A plasma torch hangs on a robot's wrist bracket. This is the fixed half of its clamp; a separate cap closes the other half. The datum is the torch axis, with heights from the clamp's lower face.

- Torch barrel: 44.5 mm across. It goes in sideways.
- Bracket: a flat face parallel to the torch, 59.9 mm behind its axis, with M5 threads 37 mm to either side at heights 11 and 33 mm.
- Cap: held by four M5 screws, 28.5 mm ahead of and behind the axis at the same heights, with a 2 mm gap between the halves.
- A collar on the torch, 56 mm across, rests on top.
- Load: 250 N on the torch, 168 mm below the clamp, square to the bracket.
- Room: 50 mm high.
- Spatter; 800 a year.

The knock acts 212 mm below the clamp's upper edge, so the bracket screws must hold 250 × 0.212 = 53 Nm. With the 44 mm high flange tipping on that edge, the far screws see about 720 N each, which is little for M5.

I profile the clamp from a 6061-T6 block. It is light on the wrist, and anodising protects it. A 10 mm flange, 86 mm wide, meets the bracket. A 29 mm thick arm beside the torch holds half the bore, and the other side stays open for the torch to enter. The inner corner there has an 8.5 mm radius for the cutter.

The upper 24 mm is rounded at the front to 36 mm radius, which still supports the collar. That round cuts into the upper front screw hole, so the 12 mm of each cap hole farthest from the cap are opened to 6 mm, and the thread keeps to sound metal, 17 mm long.

The part in CadQuery (millimetres):

```python
"""Torch clamp."""

import math
import cadquery as cq


def polar(radius, angle):
    return radius * math.cos(math.radians(angle)), radius * math.sin(math.radians(angle))


CLEAR = {3: 3.4, 4: 4.5, 5: 5.5, 6: 6.6, 8: 9, 10: 11, 16: 18}
TORCH_ANGLE, TORCH_X, TORCH_D = 45, 114, 44.5
HOLDER_T = 6
HOLDER_RISE = 68
CLAMP_X = round(polar(HOLDER_RISE, TORCH_ANGLE)[0] + HOLDER_T, 3)
CLAMP_HEIGHT = 44
CLAMP_LENGTH = 70
CLAMP_HALF = 30
CLAMP_FLANGE = 86
CLAMP_FLANGE_T = 10
CLAMP_GAP = 1
CLAMP_RING = 24

back, end = CLAMP_X - TORCH_X, CLAMP_LENGTH / 2
face = back + CLAMP_FLANGE_T
middle = CLAMP_HEIGHT / 2

clamp = (
    cq.Workplane("XY")
    .polyline([
        (back, -CLAMP_FLANGE / 2),
        (face, -CLAMP_FLANGE / 2),
        (face, -CLAMP_HALF),
        (end, -CLAMP_HALF),
        (end, -CLAMP_GAP),
        (face, -CLAMP_GAP),
        (face, CLAMP_FLANGE / 2),
        (back, CLAMP_FLANGE / 2),
    ])
    .close()
    .extrude(CLAMP_HEIGHT)
    .edges("|Z and (<Y or >Y)").fillet(2)
    .edges(cq.selectors.NearestToPointSelector((end, -CLAMP_HALF, middle))).fillet(3)
    .edges(cq.selectors.NearestToPointSelector((face, -CLAMP_GAP, middle))).fillet(8.5)
    .cut(cq.Workplane("XY").circle(TORCH_D / 2).extrude(CLAMP_HEIGHT))
)

# The front corner is rounded off above the lower step
corner = (
    cq.Workplane("XY", origin=(0, 0, CLAMP_HEIGHT - CLAMP_RING))
    .moveTo(CLAMP_LENGTH / 2, -CLAMP_LENGTH / 2)
    .rect(CLAMP_LENGTH, CLAMP_LENGTH)
    .extrude(CLAMP_HEIGHT)
    .cut(cq.Workplane("XY").circle(CLAMP_LENGTH / 2 + 1).extrude(2 * CLAMP_HEIGHT))
)
clamp = clamp.cut(corner)

# Flange holes, then the counterbored clamp holes
clamp = (
    clamp
    .copyWorkplane(cq.Workplane("YZ", origin=(face, 0, middle)))
    .rarray(2 * 37, 2 * 11, 2, 2)
    .hole(CLEAR[5])
    .copyWorkplane(cq.Workplane("XZ", origin=(0, -CLAMP_HALF, middle)))
    .rarray(2 * 28.5, 2 * 11, 2, 2)
    .cboreHole(5, 6, 12)
)

result = clamp
```
